A vacuum servo has two round pieces that must be held lengthwise in their seats: a ball bearing, 35 outside, and a resolver stator, 37 outside. One design should serve both, which makes 400 a year.

- Each stands 0.15 proud of the face around it, and must stay pressed when the aluminium around it grows in the heat, up to 200 °C.
- The face has four M2.5 threads on a 41.5 circle, for button heads of 4.7.
- At the bearing, the part has to go on over a rotor of 28 that is already in place. Only the outer ring may be touched; it is 28.6 inside.
- At the resolver, a coil of 31 stands out through it.
- At the resolver, a cap with a bore of 47 closes round the part.

Both seats share a screw circle, so a flat ring can serve them if its bore suits the larger obstacle. That is the 31 mm coil: I take 32. The ring then overlaps the bearing by 1.5 mm all round and the resolver by 2.5.

Outside it is 46.5, which carries the button heads fully and still enters the 47 cap.

The 0.15 mm of nip does the holding. The screws draw the ring down past the proud edge and it bends like a disc spring, so pressure remains as the aluminium grows. That calls for spring steel: 301 sheet, 1.5 mm thick. Soft stainless could take a set and go slack.

A laser cuts rim, bore and four 2.7 mm holes in one pass, and tumbling takes off the burr. Nothing needs machining, and no press tool has to be paid for.

The model, in FreeCAD:

```python
"""Clamp ring. One clamps the front bearing, one the resolver's stator"""

from math import cos, radians, sin
import FreeCAD as App
import Part
from FreeCAD import Vector

RING_D = 46.5
RING_BORE = 32
RING_T = 1.5
RING_PCD = 41.5
RING_HOLE = 2.7


def square_on_circle(pcd, start=45):
    """Four points on a pitch circle."""
    return [(pcd / 2 * cos(radians(start + 90 * i)), pcd / 2 * sin(radians(start + 90 * i))) for i in range(4)]


def holes(part, z, points, d, depth):
    """Holes from a face into the piece."""
    return part.cut([Part.makeCylinder(d / 2, depth, Vector(x, y, z - depth)) for x, y in points])


def ring(outside, bore, length):
    """A plain ring that stands on z = 0."""
    return Part.makeCylinder(outside / 2, length).cut(Part.makeCylinder(bore / 2, length))


RING_SCREWS = square_on_circle(RING_PCD)

clamp = ring(RING_D, RING_BORE, RING_T)
clamp = holes(clamp, RING_T, RING_SCREWS, RING_HOLE, RING_T)

result = clamp
Part.show(result)
```
